- Carries a touch screen forward from the top of its post.
- Datum: the centre of a 34 mm steel ball on the post; z is up.
- At the other end its axis meets an upright steel plate at (116, -231, 33). The plate faces along -y, is 44 mm wide, and has an 18 mm hole there.
- Both joints are permanent.
- Four cable cores of 1.5 mm leave the ball by a 14 mm hole that points along the link, and go on through the plate. They must not be seen.
- Load: screen and swivel weigh about 2 kg. A 150 N blow on the screen's stop button bends the link by up to 52 N m at the ball.
- In plain view, at chest height, indoors.
- 60 a year.

Hidden cores call for a tube, and two permanent steel joints call for mild steel that welds. The link is a length of 25.4 x 2.6 mm S235 tube. Its section modulus is 965 mm³, so the blow gives 52,000 / 965 = 54 MPa against a yield of 235. The bore of 20.2 mm passes the cores with room to spare.

At the ball the end is sawn square. The tube's inner edge then rests on the sphere all round, 13.7 mm from its centre, and centres itself for welding; no fish-mouth cut is needed.

The line from ball to plate is 261 mm long and stands 27.5° off the plate's normal. The far end is therefore mitred by 27.5°, to lie flat for the weld. The cut face is 28.6 mm long and fits on the 44 mm plate. Along its axis the piece measures 247 mm.

Sawing is all that the shape asks for. The paint goes on after welding.

The model, in CadQuery:

```python
"""Screen link. Reaches forward behind the screen. The origin is the ball's centre, but z runs along the link to the plate, not up"""

import math
import cadquery as cq

SPINE_T = 4.76
SUPPORT_D = 25.4
SUPPORT_WALL = 2.6
SOCKET_Z = (920, 984)
SCREEN_X = 610
SCREEN_Y = -440
SCREEN_Z = 1290
SUPPORT_X, POST_AT = 385, (494, -140)
SUPPORT_PATH = [(SUPPORT_X, 0, SOCKET_Z[0] + 5), (SUPPORT_X, 0, 1009), (*POST_AT, 1144), (*POST_AT, 1206)]
KNEE_D = 34
SWIVEL_BACK = 64
LINK_DROP = 40
KNEE_RISE, LINK_START = (math.sqrt(KNEE_D ** 2 - d ** 2) / 2 for d in (SUPPORT_D, SUPPORT_D - 2 * SUPPORT_WALL))
KNEE, LINK_END = cq.Vector(*SUPPORT_PATH[-1]) + cq.Vector(0, 0, KNEE_RISE), cq.Vector(SCREEN_X, SCREEN_Y + SWIVEL_BACK + SPINE_T, SCREEN_Z - LINK_DROP)
LINK_WAY = (LINK_END - KNEE).normalized()
LINK_L = (LINK_END - KNEE).Length
LINK_MITRE = LINK_WAY.getAngle(cq.Vector(0, -1, 0))  # radians

mitre_plane = cq.Plane(
    origin=(0, 0, LINK_L),
    xDir=(0, 1, 0),
    normal=(-math.sin(LINK_MITRE), 0, math.cos(LINK_MITRE)),
)
beyond_mitre = cq.Workplane(mitre_plane).rect(2 * SUPPORT_D, 2 * SUPPORT_D).extrude(SUPPORT_D)

link = (
    cq.Workplane("XY")
    .workplane(offset=LINK_START)
    .circle(SUPPORT_D / 2)
    .circle(SUPPORT_D / 2 - SUPPORT_WALL)
    .extrude(LINK_L)
    .cut(beyond_mitre)
)

result = link
```
